Air presses on the 3 mm walls of a hot vacuum chamber. Two stiffeners on each of the four walls carry that load to the chamber's ends. y runs back from the cabinet's front; heights are from the wall's outer face.
- Front support: a flange with its rear face at y 4, reaching 54 high. Rear support: the chamber's back plate, outer face at y 371.
- A 10 mm water tube crosses in the corner of wall and flange, y 4 to 14, and must not be touched.
- Worst load, on the roof: a strip 133 wide (half the 112 to the next stiffener and half the 153.5 to the side wall) at 0.101 MPa, or 13.4 N/mm. Keep below 80 MPa.
- Two of the eight also carry a leg at y 60, up to 75 × 9.81 / 2 = 368 N.
- Heater rods of 8 run alongside, axes 28 to either side, and turn behind it at y 379.5.
- The wall reaches 570 °C. Insulation 76 thick lies over everything, so height costs insulation.
- 2,400 a year.

As a beam over 368 mm a roof rib sees 13.4 × 368² / 8 = 227,000 N·mm. I use a channel of 1.5 mm 304, 36 wide and 40 high, standing on its legs. The wall closes it to a box: with the strip of wall between its legs it has about 77,600 mm⁴, and its crown, 25 from the neutral axis, carries 73 MPa, or 76 with a leg. That is below 80, and 36 mm of insulation depth remain above it.

Two legs 36 apart also support the wall along two lines, which shortens the spans of bare plate. The width leaves 6 to the heater rod on each side.

At the front the legs are notched 13 high and 13 long, so they pass the water tube with 3 to spare. Above the notch 27 of each leg still meets the flange. There the end load, 2.8 kN with a leg, gives 2,800 / (2 × 27 × 1.5) = 35 MPa in shear.

An open channel needs only a laser and two bends. Stainless steel stands the heat without a coating.

CAD program (FreeCAD, mm):

```python
"""Rib."""

import FreeCAD as App
import Part
from FreeCAD import Vector

SHEET = 1
CHAMBER_D = 368
WALL = 3
VESSEL_END = CHAMBER_D + WALL
FLANGE_T = 3
WATER_D = 10
JACKET_Y = SHEET + FLANGE_T
JACKET_END = JACKET_Y + WATER_D
RIB_W = 36
RIB_H = 40
RIB_T = 1.5
RIB_COPE = 3


def rounded_bar(w, h, r, start, end):
    """A bar along y, centred on x = 0, with its two long top edges rounded."""
    bar = Part.makeBox(w, end - start, h, Vector(-w / 2, start, 0))
    edges = [e for e in bar.Edges if e.CenterOfMass.z > h - 0.01 and abs(e.CenterOfMass.x) > w / 2 - 0.01]
    return bar.makeFillet(r, edges)


def channel(w, h, t, start, end):
    """A channel that stands on its legs, w over its legs."""
    outer = rounded_bar(w, h, 2 * t, start, end)
    inner = rounded_bar(w - 2 * t, h - t, t, start, end)
    return outer.cut(inner)


front, rear, cope = JACKET_Y, JACKET_END, RIB_COPE
rib = channel(RIB_W, RIB_H, RIB_T, front, VESSEL_END)

points = [(front, 0), (rear + cope, 0), (rear + cope, WATER_D), (rear, WATER_D + cope), (front, WATER_D + cope)]
outline = Part.makePolygon([Vector(-RIB_W, y, z) for y, z in points + points[:1]])
notch = Part.Face(outline).extrude(Vector(2 * RIB_W, 0, 0))

result = rib.cut(notch).removeSplitter()
Part.show(result)
```
